When a watch is wound, a flat toothed wheel turns on the barrel bridge under a screw. This part is the bearing between the wheel and the bridge.

- Bridge: a brass boss 2.05 mm across stands 0.55 mm above the floor of a pocket, with a left-hand M1.4 x 0.2 thread through it, as winding turns the wheel anticlockwise under the screw.
- Wheel: hardened steel, bore 3.60 mm, 0.50 mm thick.
- Screw: flat head 4.4 mm across. It must be fully tight while the wheel runs free.
- Side load from the two meshes: up to 10 N, for about ten slow turns of the crown a day.
- A repairer must be able to replace it.
- 100,000 a year.

The screw has to clamp something that doesn't turn, so the ring must be taller than both the boss and the wheel. At 0.6 it stands 0.05 over the boss. The head therefore presses on the ring and holds it still, and the wheel keeps 0.1 of height to float in. A ring of 0.5 would let the head land on the boss, and the ring could creep round with the wheel.

Outside it is 3.5, which gives the wheel 0.1 of play in its punched bore. The head overlaps that bore by 0.4 all round and so keeps the wheel on. The ring's own bore is 2.1, an easy fit on the boss.

It is turned and drilled from C45 bar and left soft. The pressure is only 10/(3.5 x 0.5) = 6 MPa, and steel spares the brass boss the wear.

The model, in CadQuery:

```python
"""Crown wheel ring, drawn with the screw's end down: the pocket's floor is at z = -3.65, the screw's head at z = -4.25."""

import cadquery as cq

PLAY = 0.05
LOOSE = 0.1
WINDING_Z = -3.65
BOSS_Z = -4.25  # the ring's end, 0.05 beyond the boss, so that the screw clamps it
BOSS_D = 2.15  # the boss itself is LOOSE smaller, 2.05
RING_D = 3.6
RING_BORE = BOSS_D - PLAY  # an easy fit on the boss

result = (
    cq.Workplane("XY", origin=(0, 0, BOSS_Z))
    .circle((RING_D - LOOSE) / 2)
    .circle(RING_BORE / 2)
    .extrude(WINDING_Z - BOSS_Z)
)
```
